The injection unit of a die casting machine slides 12 mm forward and back at 100 mm/s for every shot, on two hard-chromed bars of 49.6 mm diameter, 340 mm apart. Its steel saddle has a 60 mm bore, 240 mm long, round each bar, with a replaceable bearing at each end and a grease nipple midway between; the saddle runs up to 55 K warmer than the plate that holds the bars. A bearing carries about 0.5 kN while sliding and 3.4 kN at rest, when the nozzle is pressed on its seat, and dust and release-agent mist are about; at four a machine, 80 a year are needed.

The motion is short and slow and the place dirty, so I use a plain greased bush in CuSn12. At 60 mm long, less a 6 mm groove, it sees 3,400 / (50 x 54) = 1.3 N/mm² at most. Two of them leave 120 mm of the saddle's bore free between them as a store for grease.

The play has to allow for heat. The warm saddle spreads its bores by 340 x 12e-6 x 55 = 0.22 mm against the bars. With a 50 mm bore on a 49.6 mm bar, the pair can take 0.4 mm before it binds.

The outside is 60.06 mm, for a press fit. Pressing closes the bore, so it is turned to 50.06 mm and ends at about 50.

Both ends have a 3 mm lead-in at 20°, so the bush can go in either way round. A groove 6 mm wide and 0.5 mm deep in the middle holds grease under the load.

It is turned from continuously cast tube, which wastes little bronze.

The model, in OpenSCAD:

```openscad
// Saddle bush.

$fn = 192;

eps = 0.01;

BAR = 50;
BUSH = 60;
BUSH_LENGTH = 60;
BUSH_PRESS = 0.06;

// The section of a turned groove in a bore, between two diameters and two heights.
module groove(root, rim, low, high) {
    translate([rim / 2 - eps, low])
        square([(root - rim) / 2 + eps, high - low]);
}

// With a lead-in for the press at each end and a groove for the lubricant.
module bush(outside, bore, length, lead, oil_groove) {
    rim = outside / 2;
    edge = outside / 2 - lead * tan(20);

    rotate_extrude()
        difference() {
            polygon([
                [bore / 2, 0],
                [edge, 0],
                [rim, lead],
                [rim, length - lead],
                [edge, length],
                [bore / 2, length]
            ]);
            groove(bore + 1, bore, (length - oil_groove) / 2, (length + oil_groove) / 2);
        }
}

module saddle_bush() {
    // the press closes its bore to the bar's nominal size
    bush(BUSH + BUSH_PRESS, BAR + BUSH_PRESS, BUSH_LENGTH, 3, 6);
}

saddle_bush();
```
